Two cameras look out of the front of a mower's camera housing. This part frames them, holds them in place and carries a clear flat window, 1.5 mm thick, that will be cut to suit.

Datum: midway between the lenses, level with their front rims.
- Lenses: 15 mm barrels at y = ±23. Each should see at least 30° up and 35° down.
- Both cameras sit on one metal bar. Its front face is 12.8 mm behind the datum, and 2.9 mm screws pass through it from behind at y = ±38, level with the lenses.
- The housing's opening is 92 mm wide at its foot, 15.5 mm below the datum, and 94 mm at its open top, 16.7 mm above. The housing's front leans forward as it rises, and stands about 14 mm ahead of the datum in the middle. Its wall there is 2.2 to 2.7 mm thick from front to back.
- A hood closes the housing's top. It squeezes a 2 mm foam gasket to 1.3 mm on the housing's rim; across the opening, this gasket lies on the frame.

The joint to the housing must be watertight. Expect low sun, rain and knocks from twigs. 30,000 a year.

The lenses need a fixed distance to the window and shelter from sun and twigs. One ASA moulding does both; it is black, so that it throws little light back into the lenses.

A 2 mm wall stands at the lens rims. The window is glued to its front, 0.2 mm ahead of the lenses, so there is hardly any space for stray reflections. The barrels pass through 15.3 mm holes with a chamfer behind, which guides them in.

From this wall the frame runs forward to the housing's sloping face. The window thus lies about 8 mm deep at the foot and 18 mm under the brow. From a lens's centre this leaves about 38° upward and 54° downward; the mower's own nose ends the downward view sooner, at about 39°.

Two bosses, 11 mm long, reach back to the camera bar, so cameras and window refer to the same part. A slot from behind hollows the thick middle of the lower edge.

The frame is glued into the opening along its foot and sides. This joint is only as deep as the housing's wall, 2.2 to 2.7 mm. Over some 150 mm that makes about 370 mm², which at a cautious 1 MPa holds 370 N, ample for a knock from a twig. To keep water out, the bead must be unbroken and reach up to the rim. Along the top the hood's gasket seals: the frame's brow ends about 0.1 mm below the rim, so the foam is still squeezed from 2 to about 1.4 mm. All of it draws forward, without slides.

The model, in CadQuery:

```python
"""Camera bezel. X forward, Y left, Z up; the brief's datum is at (93.8, 0, 209). The pod is the camera housing."""

import math
import cadquery as cq

DRAFT, RIB_DRAFT = 1.0, 0.6
SMALL_SCREW = 2.9
SMALL_BOSS = 6.8
SIDES = (1, -1)  # left, right
POD = [(116, 0, 240), (108.5, 60, 14), (38, 60, 5)]
POD_FOOT = [(100, 0, 240), (92.5, 59, 14), (39, 59, 5)]
POD_FLOOR_Z = 183
POD_RIM_Z = 225.7
LENS_X, LENS_Y, LENS_Z, LENS_D = 94, 23, 209, 15
BEZEL = [(47, POD_RIM_Z - 0.15), (46, 193.5, 7)]
VISOR = [(44.6, 223.8, 5), (43.8, 197, 5), (18, 197, 2), (14, 200.5, 2)]
CAMERA_X = 81
CAMERA_SCREW_Y = 38
Z = cq.Vector(0, 0, 1)


def tan(degrees):
    return math.tan(math.radians(degrees))


def whole(half):
    """A symmetric plan from its left half, listed from front to rear."""
    return [*half, *((p[0], -p[1], *p[2:]) for p in reversed(half) if p[1])]


def symmetric(half):
    """An outline seen from ahead or behind, from its left half."""
    return [*half, *((-p[0], *p[1:]) for p in reversed(half) if p[0])]


def outline(plane, corners, inset=0):
    """A polygon of (x, y, corner radius) drawn on a workplane, set in by inset."""
    points = [cq.Vector(c[0], c[1], 0) for c in corners]
    hand = math.copysign(1, sum(a.cross(b).z for a, b in zip(points, points[1:] + points[:1])))
    ends = []
    for k, corner in enumerate(corners):
        before = (points[k] - points[k - 1]).normalized()
        after = (points[(k + 1) % len(points)] - points[k]).normalized()
        radius = corner[2] if len(corner) > 2 else 0
        radius = radius and radius - inset * hand * math.copysign(1, before.cross(after).z)
        point = points[k] + Z.cross(before + after) * (hand * inset / (1 + before.dot(after)))
        leg = radius * math.tan(before.getAngle(after) / 2)
        ends.append((point - before * leg, point + after * leg))
    wire = plane.moveTo(ends[-1][1].x, ends[-1][1].y)
    for start, end in ends:
        wire = wire.lineTo(start.x, start.y)
        if (end - start).Length > 1e-6:
            wire = wire.tangentArcPoint((end.x, end.y), relative=False)
    return wire.close()


def turned(*profile):
    """A solid of revolution about X from (radius, x) corners."""
    return cq.Workplane("XY").polyline([(x, r) for r, x in profile]).close().revolve(360, (0, 0, 0), (1, 0, 0))


def pod_form():
    """The pod's body, which leans out toward its brim."""
    foot = outline(cq.Workplane("XY", origin=(0, 0, POD_FLOOR_Z)), whole(POD_FOOT))
    rim = outline(cq.Workplane("XY", origin=(0, 0, POD_RIM_Z)), whole(POD))
    return cq.Workplane(obj=cq.Solid.makeLoft([foot.val(), rim.val()], True))


def from_ahead(half, x0, x1, inset=0.0):
    """A drafted prism along the mower that widens toward the front."""
    front = cq.Workplane("YZ", origin=(x1, 0, 0))
    return outline(front, symmetric(half), inset + (105 - x1) * tan(DRAFT)).extrude(x0 - x1, taper=DRAFT)


back = LENS_X - 2
depth = back - CAMERA_X

slot = outline(
    cq.Workplane("YZ", origin=(back - 1, 0, 0)), symmetric([(15, 198.2, 1.2), (15, 195.6, 1.2)])
).extrude(100.5 - (back - 1), taper=DRAFT)

boss_r = SMALL_BOSS / 2
boss = turned((0, back), (boss_r, back), (boss_r - depth * tan(RIB_DRAFT), CAMERA_X), (0, CAMERA_X))

# The cored hole of a thread-forming screw, with its lead-in.
pilot_r = 0.4 * SMALL_SCREW
pilot = turned(
    (0, CAMERA_X - 1),
    (pilot_r + 0.4, CAMERA_X - 1),
    (pilot_r + 0.4, CAMERA_X),
    (pilot_r, CAMERA_X + 0.6),
    (pilot_r - depth * tan(RIB_DRAFT), back),
    (0, back),
)

# The lens bore, with a 45 degree lead-in at the back.
lens_r, mouth_r = (LENS_D + 0.3) / 2, (LENS_D + 3.6) / 2
lens = turned(
    (0, back - 1),
    (mouth_r, back - 1),
    (lens_r, back - 1 + mouth_r - lens_r),
    (lens_r, 100),
    (0, 100),
)

bezel = from_ahead(BEZEL, back, 125, 0.1).intersect(pod_form())
bezel = bezel.cut(from_ahead(VISOR, LENS_X, 126)).cut(slot)
for side in SIDES:
    screw_at = (0, side * CAMERA_SCREW_Y, LENS_Z)
    bezel = bezel.union(boss.translate(screw_at)).cut(pilot.translate(screw_at))
    bezel = bezel.cut(lens.translate((0, side * LENS_Y, LENS_Z)))

result = bezel
```
